Two lithium cells ride at the back of a robot car that schools rent, and this lid shuts them in while leaving them in view. From the centre of the seam, z up, the tray below is 44 x 90 mm with M4 screws standing up at x = ±16.5, y = ±40.5, their tips at z = 11, for nuts 3.2 mm high. Tongues on the tray rise 2 mm inside the long walls, within 6 mm of the middle. The pack is 37.4 mm wide and 66 mm long, centred, with its top at z = 16.1; its board and charging socket, within 8 mm of the middle, go on to y = 44.2. At the end y = 45 a 3.4 mm lead leaves at x = −5, z = 1.85, and a USB-C plug with a grip of 6.5 x 12.35 mm, long side upright, enters at x = 4, z = 6.6. A hand may lean on the top with 50 N. The yearly number is 2,000.

Clear polycarbonate shows the cells and takes a leaning hand. The lid is moulded in a polished tool, parted at the seam.

The notch for the lead and the window for the plug both run down to the seam. Their edges lean by 3°, so the two halves of the mould shut along them and no slide is needed. The window is 13.2 mm high, and 8 mm wide at the seam.

The roof is closed and 2 mm thick. On a simple span of 41 mm, 50 N on a 40 mm strip under the palm gives 512 N mm/26.7 mm³ = 19 MPa, against a yield of about 60. The roof is only 0.4 mm above the pack. On that span 50 N would bend it by 50 x 41³/(48 x 2,300 x 26.7) = 1.2 mm, so the leaning hand itself may rest on the cells.

A grid of 24 M4-size holes at 8 mm pitch would be a hazard here: an M4 screw put through one would meet the pack 0.4 mm below the roof, and could pierce its sleeve and short the cells. The holes would also take about half of the strip under the palm, and raise the stress to 512/12.7 = 40 MPa.

Ears 7.5 mm high put the nuts flush with the screw tips to 0.3 mm. Pairs of ribs inside the long walls keep the pack central with about 0.7 mm of play a side, and leave the middle free for the tongues.

The model, in CadQuery:

```python
"""Case lid."""

import math
import cadquery as cq

M4_HOLE = 4.2
DRAFT = 1
CASE_W, CASE_L, CASE_WALL, CASE_R = 44, 90, 1.4, 3
CASE_FILLET = 0.8  # the inside corners have a radius of a little over half a wall
NOTCH_X, NOTCH_Y, NOTCH_R = 11, 35, 4
LID_H, LID_T, LID_EAR = 18.5, 2, 7.5  # the roof has no holes, since a screw through one would reach the pack
CASE_SCREWS = [(x, y) for x in (-16.5, 16.5) for y in (-40.5, 40.5)]
LEAD_X = -5
CHARGE_X = 4
CHARGE_WINDOW = (8, 13.2)
LEAD_NOTCH, WINDOW_LEAN = (4, 3.7), 3  # the edges of notch and window lean, since the mould's halves shut along them
SIDES = (-1, 1)


def case_outline(wall=0.0):
    """The case's outline with its four notched corners, inset by the wall."""
    x, y = CASE_W / 2 - wall, CASE_L / 2 - wall
    nx, ny = NOTCH_X - wall, NOTCH_Y - wall
    points = [
        (x, -ny), (x, ny), (nx, ny), (nx, y), (-nx, y), (-nx, ny),
        (-x, ny), (-x, -ny), (-nx, -ny), (-nx, -y), (nx, -y), (nx, -ny),
        (x, -ny),
    ]
    notches = cq.selectors.BoxSelector((-nx - 1, -ny - 1, -1), (nx + 1, ny + 1, 1))
    return cq.Sketch().polygon(points).vertices(notches).fillet(NOTCH_R + wall)


def is_inside_corner(edge):
    """The sharp outer edges of the room in the case, but for those on the seam."""
    c = edge.Center()
    upright = c.z > 1 and (abs(c.x) > inside - 1 or abs(c.y) > CASE_L / 2 - CASE_WALL - 1)
    return c.z > roof - 1 or upright


inside, roof = CASE_W / 2 - CASE_WALL, LID_H - LID_T

lid = (
    cq.Workplane("XY")
    .placeSketch(case_outline())
    .extrude(LID_H, taper=DRAFT)
    .faces(">Z")
    .edges()
    .chamfer(0.4)
)
ears = (
    cq.Workplane("XY")
    .placeSketch(cq.Sketch().rect(CASE_W, CASE_L).vertices().fillet(CASE_R))
    .extrude(LID_EAR, taper=DRAFT)
)
lid = lid.union(ears)

room = (
    cq.Workplane("XY")
    .placeSketch(case_outline(CASE_WALL))
    .extrude(roof, taper=DRAFT)
    .edges()
    .filter(is_inside_corner)
    .fillet(CASE_FILLET)
)
# paired ribs that locate the pack
spread = 2 * roof * math.tan(math.radians(0.5))
rib = (
    cq.Workplane("XY")
    .rect(2.2, 1)
    .workplane(offset=roof)
    .rect(2.2 + spread, 1 + spread)
    .loft()
    .val()
)
ribs = (
    cq.Workplane("XY")
    .pushPoints([(sx * inside, sy * y) for sx in SIDES for sy in SIDES for y in (11, 15)])
    .eachpoint(lambda loc: rib.moved(loc))
)
lid = lid.cut(room.cut(ribs))

screws = (
    cq.Workplane("XY")
    .pushPoints(CASE_SCREWS)
    .circle((M4_HOLE + 0.3) / 2)
    .extrude(LID_EAR, taper=DRAFT)
)
lid = lid.cut(screws)

# The way out for the lead and the way in for the charging plug, both open to the seam.
for x, (width, height) in ((LEAD_X, LEAD_NOTCH), (CHARGE_X, CHARGE_WINDOW)):
    window = (
        cq.Sketch()
        .push([(x, height / 2)])
        .trapezoid(width, height, 90 - WINDOW_LEAN)
        .reset()
        .vertices(">Y")
        .fillet(1.5)
    )
    lid = lid.cut(
        cq.Workplane("XZ", origin=(0, CASE_L / 2, 0))
        .placeSketch(window)
        .extrude(CASE_WALL + 0.5)
    )

result = lid
```
